Eight of these, two to each side, keep a harvest crate of 400 x 300 mm in place on a robot's flat steel lid, so 480 are made a year. Their inner faces stand 2.5 mm off the crate's walls. Pickers put the crate down by hand, up to 12 mm out of place, and it must slide home by itself. The full crate weighs 150 N; a hard stop at 0.7 g presses it against the two guides of one side, and it may land on a single one.

The guide must catch a crate that comes down 12 mm aside. The play gives 2.5 mm of that, so a flare has to lead in the rest: 20 mm of sheet, bent 30° outward, reaches 10 mm.

Below it a 20 mm upright holds the crate. A hard stop gives 0.7 x 150 / 2 = 53 N a guide. At the top of the upright that bends the root with 1,060 N mm, or 32 MPa in a section of 50 x 2 mm. The whole crate standing on one flare's tip gives about 45 MPa. As it slides down from there, it presses square to the flare with 150 x sin 30° = 75 N, on a lever of 36.8 mm about the root: 2,760 N mm, or 83 MPa. DC01 yields at 140 MPa at the least, and bears all three.

One blank, laser-cut and bent once, welds to the lid by its lower edge, so no screw heads lie under the crate. It is small enough to be tumbled, which takes the sharp edges off where hands reach in.

The part in build123d (millimetres):

```python
"""Crate guide."""

import math
from functools import cache
from typing import NamedTuple
from build123d import *

SKIN_T = 2
CRATE_GUIDE = (50, 20, 20, 30)


def polar(r, angle):
    return r * math.cos(math.radians(angle)), r * math.sin(math.radians(angle))


class Fold(NamedTuple):
    """A bent sheet: one face's line in a plane, with the metal on its left, and how far it runs along the plane's normal."""

    plane: Plane
    line: list
    t: float
    radius: float
    length: float


def folded(fold):
    points = [Vector(p) for p in fold.line]
    lefts = [Vector(a.Y - b.Y, b.X - a.X).normalized() for a, b in zip(points, points[1:])]
    shifts = [(a + b) * (fold.t / (1 + a.dot(b))) for a, b in zip([lefts[0], *lefts], [*lefts, lefts[-1]])]
    face = Face(Wire.make_polygon([*points, *[p + s for p, s in zip(points, shifts)][::-1]]))
    for point, shift, a, b in zip(points[1:], shifts[1:], lefts, lefts[1:]):
        inner, outer = (point + shift, point) if a.cross(b).Z > 0 else (point, point + shift)
        for corner, radius in ((inner, fold.radius), (outer, fold.radius + fold.t)):
            face = face.fillet_2d(radius, [face.vertices().sort_by_distance(corner)[0]])
    return fold.plane * face


def sheet(fold):
    """Adds the bent sheet to the part that is being built."""
    extrude(folded(fold), fold.length, dir=fold.plane.z_dir)


FLARE = polar(CRATE_GUIDE[2], 90 + CRATE_GUIDE[3])
GUIDE_FOLD = Fold(Plane.YZ.offset(-CRATE_GUIDE[0] / 2), [(0, 0), (0, CRATE_GUIDE[1]), (FLARE[0], CRATE_GUIDE[1] + FLARE[1])], SKIN_T, SKIN_T, CRATE_GUIDE[0])


@cache
def make_crate_guide():
    """Its flare leads a crate that is set down up to 12 aside into its place"""
    with BuildPart() as guide:
        sheet(GUIDE_FOLD)
    return guide.part


result = make_crate_guide()
```
